This is the front housing of a bench machine that heat-seals microplates. It carries the controls and frames a motor drawer. x runs from the middle, z from the bench.

- Flat wall behind: M3 holes at x ±62, z 50 and 126, and at x ±68, z 306.
- Adjoining covers: 180 mm wide, from z 22 up, arched at 313 mm radius up to z 377.5; beyond x ±66 they slope straight down to z 351 at the sides.
- Drawer: door 144.2 × 77.6 mm, centred at z 181.5; rails 143.6 mm wide overall.
- Control face: leans back 20°. The knob's axis meets it at z 292, 34 mm in front of the wall.
- Control board: parallel, 11.7 mm below that face, with M3 holes at x ±50, 14 mm below and 45 mm above the knob.
- Display view: 64 × 32 mm, 51 mm above the knob.
- Keys: x ±45, pressed through films 0.7 mm thick.
- Mains switch: 16 mm, at z 78.5, in an arched label 0.5 mm thick and 83.6 mm wide, from z 35 to 104.
- Presses of 6 N; 70% ethanol.
- 1,000 a year.

A leaning control face, a drawer mouth and ten fixing points in one shell, 1,000 times a year, suit injection moulding. ABS V0 puts itself out, which matters around a mains switch. Outer walls are about 2.5 mm.

The shape must leave the mould straight along the drawer's direction:
- The mouth is 145.4 × 79 mm at the wall and widens forward at 0.6° a side. The rails keep at least 0.9 mm each side.
- The openings in the 20° face widen inward at 21°, so the core draws straight back.
- The board's four pillars run with the draw and end parallel to the face. Their 4 mm insert seats must stand square to the board, so they are drilled after moulding.

Six cored bosses meet the wall's holes.

A recess 1.2 mm deep sets the 0.7 mm films 0.5 mm below the face, where a cloth does not catch their edges. Under each key an 18 mm hole lets the film flex.

The part in build123d (millimetres):

```python
"""Bezel."""

from functools import cache
from math import cos, radians, sin, sqrt, tan
from build123d import *

UP = (0, 0, 1)
DOWN = (0, 0, -1)
RIGHT = (1, 0, 0)
FRONT = (0, -1, 0)
BACK = (0, 1, 0)
UNDER = (Align.CENTER, Align.CENTER, Align.MAX)
CUT = Mode.SUBTRACT


def sides(*points):
    """The points, then their mirror images across the middle plane."""
    return [(s * x, *rest) for s in (1, -1) for x, *rest in points]


def facing(way, points):
    return [Location(Plane(p, z_dir=way)) for p in points]


def level(z, points, way=UP):
    return facing(way, [(x, y, z) for x, y in points])


def across(y, points, way=BACK):
    return facing(way, [(x, y, z) for x, z in points])


half = 90
skirt_z = 22
peak_z = 377.5
wall = 2.5
draft = 1
crest_radius = 313
control = Plane((0, -34, 292), x_dir=RIGHT, z_dir=(0, -cos(radians(20)), sin(radians(20))))  # origin under the knob
belly = Plane((0, -47, 253), x_dir=RIGHT, z_dir=(0, -cos(radians(4.5)), -sin(radians(4.5))))  # the lower front leans forward
belly_radius, crease_x, crease_slope, side_slope = 520, 62, 20, 22
mouth_half, mouth_z, mouth_high, mouth_draft = 72.7, 181.5, 79, 0.6
recess_deep = 1.2
film = 0.5
recess_foot, recess_shoulder, recess_brow, recess_sag, recess_crown = (57.5, -29), (69, 73), (59, 81.5), -36, 87
display_v = 51
display_size = (64, 32)
key_places = sides((45, 0))
key_hole = 18  # under each key, where the overlay dishes
button_v, button_d = -175, 16
label_half, label_foot, label_top = 42, -219, -149
bezel_bosses = sides((62, 50), (62, 126), (68, 306))
panel_boss = 8
insert_seat = 5
panel_w = -recess_deep - wall - panel_boss
panel_holes = sides((50, -14), (50, 45))
panel_bosses = [control.location * p for p in level(panel_w, panel_holes, DOWN)]


def holes(d, places, deep=None):
    with Locations(*places):
        Hole(d / 2) if deep is None else Cylinder(d / 2, deep, align=UNDER, mode=CUT)


def pointed(d, deep, places):
    """Blind holes that end in the drill's point."""
    holes(d, places, deep)
    with Locations(*places), Locations((0, 0, -deep)):
        Cone(0, d / 2, 0.3 * d, align=UNDER, mode=CUT)


def facet(*points, inset=0):
    """Cuts a flat through three points, and its twin on the other side."""
    for s in (1, -1):
        a, b, c = (Vector(s * x, y, z) for x, y, z in points)
        normal = (b - a).cross(c - a).normalized()
        normal *= 1 if normal.dot(a - Vector(0, 0, 200)) > 0 else -1
        split(bisect_by=Plane(a - normal * inset, z_dir=normal), keep=Keep.BOTTOM)


def on_panel(u, v, w=0):
    return tuple(control.from_local_coords((u, v, w)))


def bosses(places, high):
    """Drafted bosses for M3 inserts, running down from the places."""
    with BuildPart() as part, Locations(*places):
        Cone(3.6 + high * tan(radians(0.5)), 3.6, high, align=UNDER)
    return part.part


def cores(places, high):
    """The inserts' seats, cored on down to the wall."""
    with BuildPart() as part, Locations(*places):
        Cylinder(2, insert_seat, align=UNDER)
        Cone(1.9 - high * tan(radians(0.7)), 1.9, high, align=UNDER)
    return part.part


def belly_body(inset):
    """The lower front, of bezel and door alike: a shallow curve between two narrow flats."""
    sag = belly_radius - sqrt(belly_radius**2 - crease_x**2)
    flat = [(crease_x, 0, -sag), (crease_x, -100, -sag), (crease_x + 10, 0, -sag - 10 * tan(radians(crease_slope)))]
    with BuildPart() as body:
        with Locations(belly.offset(-belly_radius)):
            Cylinder(belly_radius - inset, 600, rotation=(90, 0, 0))
        facet(*[belly.from_local_coords(p) for p in flat], inset=inset)
    return body.part


@cache
def bezel_body(inset=0):
    """The bezel's faceted solid; with an inset, the room inside it."""
    edge, corner, shoulder = half - inset, (half, -4, 349.5), on_panel(73, 73.5)
    with BuildPart() as body:
        with BuildSketch(Plane.XZ):
            with Locations((0, peak_z - crest_radius)):
                Circle(crest_radius - inset)
            with Locations((0, skirt_z + inset)):
                Rectangle(2 * edge, 400, align=(Align.CENTER, Align.MIN), mode=Mode.INTERSECT)
        extrude(amount=60, taper=draft)
        add(belly_body(inset), mode=Mode.INTERSECT)
        split(bisect_by=control.offset(-inset - recess_deep * bool(inset)), keep=Keep.BOTTOM)
        facet(corner, (half, -4, skirt_z), (half - 30 * tan(radians(side_slope)), -34, skirt_z), inset=inset)
        facet(corner, shoulder, on_panel(60.5, -32), inset=inset)  # cheeks
        facet(corner, shoulder, on_panel(62, 84.5), inset=inset)  # shoulders
        facet((0, -4, skirt_z), (half, -4, skirt_z), (0, -30, 31), inset=inset)  # chin
        facet((half, -4, skirt_z), (81, -26, 45), (66, -26, 30), inset=inset)
    return body.part


def recess_outline(gap=0):
    with BuildSketch() as outline:
        with BuildLine():
            mirror(Polyline(recess_foot, recess_shoulder, recess_brow), Plane.YZ)
            ThreePointArc(recess_foot, (0, recess_sag), sides(recess_foot)[1])
            ThreePointArc(recess_brow, (0, recess_crown), sides(recess_brow)[1])
        make_face()
        if gap:
            offset(amount=-gap, kind=Kind.INTERSECTION)
    return outline.sketch


def label_outline(gap=0):
    """An arch, about the power button."""
    x, foot, top = label_half - gap, label_foot - button_v + gap, label_top - button_v - gap
    with BuildSketch() as outline:
        with BuildLine():
            crown = ThreePointArc((-15, top - 7), (0, top), (15, top - 7))
            flank = RadiusArc(crown @ 1, (x, foot), 130)
            mirror(flank, Plane.YZ)
            Line((-x, foot), (x, foot))
        make_face()
    return outline.sketch


def mouth_body(grow=0):
    """The drawer's mouth, wider toward the front; grown, the tunnel round it, which tapers the same way, but more steeply."""
    with BuildPart() as body:
        with BuildSketch(Plane.XZ), Locations((0, mouth_z)):
            RectangleRounded(2 * (mouth_half + grow), mouth_high + 2 * grow, 4.5 + grow)
        extrude(amount=60, taper=-mouth_draft * (1 + bool(grow) * 2))
    return body.part


button = Plane(belly.from_local_coords((0, button_v, 0)), x_dir=RIGHT, z_dir=belly.z_dir)


@cache
def bezel_room():
    """The inside of the bezel, less its tunnel and bosses."""
    with BuildPart() as room:
        add(bezel_body(wall))
        add(mouth_body(1.5), mode=CUT)
        add(bosses(across(0, bezel_bosses), 50), mode=CUT)
        add(cores(across(0, bezel_bosses), 50) & bezel_body(wall))
    return room.part


@cache
def bezel_face():
    """The outside of the bezel, with its mouth and the recesses for overlay and label."""
    with BuildPart() as face:
        add(bezel_body())
        add(mouth_body(), mode=CUT)
        with BuildSketch(control.offset(-recess_deep)):
            add(recess_outline())
        extrude(amount=2 * recess_deep, taper=-45, mode=CUT)
        with BuildSketch(button.offset(-4)):
            add(label_outline())
        add(extrude(amount=6, taper=-10, mode=Mode.PRIVATE) - belly_body(film), mode=CUT)
        holes(button_d + 0.5, across(-40, [(0, button.origin.Z)], FRONT), 12)
    return face.part


def panel_pillars():
    """Bosses for the panel board: they run with the draw, and end parallel to the control face."""
    with BuildPart() as pillars:
        with BuildSketch(Plane.XZ.offset(40)), Locations(*[on_panel(u, v + 1, panel_w)[::2] for u, v in panel_holes]):
            SlotOverall(9.4, 7.4, rotation=90)
        extrude(amount=-40, taper=draft / 2)
        with Locations(*facing(BACK, [on_panel(u, v + 0.6, panel_w) for u, v in panel_holes])):
            Cone(1.2, 1.45, 24, mode=CUT)
        split(bisect_by=control.offset(panel_w), keep=Keep.TOP)
        split(bisect_by=control.offset(-wall), keep=Keep.BOTTOM)
    return pillars.part


@cache
def moulded_bezel():
    with BuildPart() as bezel:
        add(bezel_face())
        add(bezel_room(), mode=CUT)
        add(panel_pillars())
        with BuildSketch(control.offset(-recess_deep)):
            with Locations((0, display_v)):
                RectangleRounded(*display_size, 2)
            with Locations(*key_places):
                Circle(key_hole / 2)
            Circle(5)
        extrude(amount=-wall, taper=-21, mode=CUT)  # wider inward by more than the face leans, so that the core draws straight back
    return bezel.part


with BuildPart() as bezel:
    add(moulded_bezel())
    pointed(4, insert_seat, panel_bosses)

result = bezel.part
```
